Please design the left-hand support for a sheet-steel shelf that hangs behind a machine's portal. The shelf weighs 6.3 kg, carries nothing, and has a support at each end, so yours takes 31 N, about 176 mm behind the column.

Datum: the column's rear face, the vertical plane of the shelf's left end, and the shelf's underside. The column lies to the left of that plane and offers three M5 threads, 24 mm left of it, at 88 and 28 mm below the underside and 32 mm above.

The shelf's end flange is 52 mm high and reaches 350 mm behind the column. M5 screws come through it from inside the shelf at 40, 180 and 320 mm behind the column, 30 mm above the underside; they need threads in your part. Dry room, visible from behind, 150 a year.

Two faces at right angles have to be joined, so this is one bent angle: a 40 mm flange on the column and a web that runs back 350 mm along the shelf's end. It is laser-cut from 3 mm DC01, bent once and powder coated.

The load is small: 31 N × 176 mm = 5.5 N m at the column. The outer screws stand 120 mm apart, so the web pulls at the top one with about 46 N. It pulls 24 mm beside the screw, and the flange levers on its free edge 16 mm beyond, so the screw itself takes up to 46 N × 40 / 16 = 115 N. That is still little for an M5.

The web is 158 mm high at the column, which takes in all three screws. Behind 180 mm its lower edge slopes up to the shelf's underside, because the bending moment falls to nothing towards the rear. A 20 mm radius softens the corner where the slope starts.

The column's screws get 5.5 mm clearance holes. The shelf's three screws need threads, so the web has 6.4 mm holes for pressed-in M5 nuts.

The model, in build123d:

```python
"""Left gusset."""

from typing import NamedTuple
from build123d import *

UP = (0, 0, 1)
FRONT = (0, -1, 0)
BACK = (0, 1, 0)
LEFT = (-1, 0, 0)
RIGHT = (1, 0, 0)
SIDES = (-1, 1)
OUTWARD = {-1: LEFT, 1: RIGHT}
CUT = Mode.SUBTRACT
ORIGIN = Location()
CLEARANCE = {3: 3.4, 4: 4.5, 5: 5.5, 6: 6.6, 8: 9}
CLINCH_NUT = {3: (4.2, 6.3, 1.5), 4: (5.4, 7.9, 2), 5: (6.4, 8.7, 2)}
SKIN = 1.5
BRACKET = 3
OPENING = 557  # half width between the columns
COLUMN_Y = (600, 850)
SHELF_Z, SHELF_H, GUSSET_Z, GUSSET_FOOT = 1343, 52, 1237, 180
SHELF_END = 1200


def span(width, middle=0):
    return middle - width / 2, middle + width / 2


def grid(xs, ys, zs=(0,)):
    return [(x, y, z) for x in xs for y in ys for z in zs]


def facing(point, way=UP):
    """A place whose z looks along way; on an upright face its y is up."""
    return Location(Plane(point, x_dir={BACK: LEFT, RIGHT: BACK, LEFT: FRONT}.get(way, RIGHT), z_dir=way))


class Screws(NamedTuple):
    """Screws of one size. Each seat is where a head bears; all pieces of the joint take their holes from it."""
    kind: str
    d: int
    length: float
    seats: list
    grip: float = 0  # not used for this part


def screws(kind, d, length, way, points, on=(ORIGIN,)):
    return Screws(kind, d, length, [place * facing(p, way) for place in on for p in points])


GUSSET_AT = {s: Pos(s * OPENING, COLUMN_Y[1], SHELF_Z) for s in SIDES}
GUSSET_SCREWS = screws("Button screw", 5, 8, BACK, grid(span(2 * (OPENING + 24)), [COLUMN_Y[1] + BRACKET], (1255, 1315, 1375)))
SHELF_SCREWS = [screws("Button screw", 5, 8, OUTWARD[-s], grid([s * (OPENING - SKIN)], (890, 1030, 1170), [SHELF_Z + 30])) for s in SIDES]


def rod(d, z, at=((0, 0),), mode=Mode.ADD):
    """A cylinder from z[0] to z[1] at each place."""
    with Locations(*at), Locations((0, 0, sum(z) / 2)):
        Cylinder(d / 2, abs(z[1] - z[0]), mode=mode)


def across(axis, reach):
    """The sketch plane from which an extrusion runs over reach along that axis."""
    return {"x": Plane.YZ.offset(min(reach)), "y": Plane.XZ.offset(-max(reach)), "z": Plane.XY.offset(min(reach))}[axis]


def prism(axis, corners, reach, mode=Mode.ADD):
    """An extruded polygon; a corner's third number is its radius."""
    with BuildSketch(across(axis, reach)) as outline:
        Polygon(*[c[:2] for c in corners], align=None)
        for u, v, radius in (c for c in corners if len(c) > 2):
            fillet(outline.vertices().sort_by_distance((u, v, 0))[0], radius)
    extrude(outline.sketch, max(reach) - min(reach), dir=across(axis, reach).z_dir, mode=mode)


def fold(axis, path, t, reach):
    """Bent sheet, one face of which follows path; the metal lies to the left (t > 0) or right. A point's third number is a rolled inside radius."""
    points = [Vector(*p[:2]) for p in path]
    ways = [(b - a).normalized() for a, b in zip(points, points[1:])]
    near, far = [], []
    for given, point, before, after in zip(path, points, [ways[0], *ways], [*ways, ways[-1]]):
        other = point + (before + after).rotate(Axis.Z, 90) * (t / (1 + before.dot(after)))
        inside = given[2] if len(given) > 2 else abs(t)
        turn = before.cross(after).Z * t
        radii = [(), ()] if abs(turn) < 1e-9 else [(inside + abs(t),), (inside,)][::1 if turn > 0 else -1]
        near.append((point.X, point.Y, *radii[0]))
        far.append((other.X, other.Y, *radii[1]))
    prism(axis, near + far[::-1], reach)


def seen_from(at, places):
    return [at.inverse() * place for place in places]


def clearance_holes(at, *patterns):
    for p in patterns:
        rod(CLEARANCE[p.d], (-p.length, 0), seen_from(at, p.seats), CUT)


def clinch_holes(at, *patterns):
    for p in patterns:
        rod(CLINCH_NUT[p.d][0], (-p.length, 0), seen_from(at, p.seats), CUT)


side = -1

reach, low = SHELF_END - COLUMN_Y[1], GUSSET_Z - SHELF_Z
with BuildPart() as bracket:
    fold("z", [(0, reach), (0, 0), (side * 40, 0)], side * BRACKET, (low, SHELF_H))
    prism("x", [(GUSSET_FOOT, low), (reach, low), (reach, 0)], (0, side * BRACKET), CUT)
    fillet(bracket.edges().filter_by(Axis.X).sort_by_distance((0, GUSSET_FOOT, low))[0], 20)
    clearance_holes(GUSSET_AT[side], GUSSET_SCREWS)
    clinch_holes(GUSSET_AT[side], *SHELF_SCREWS)

result = bracket.part
```
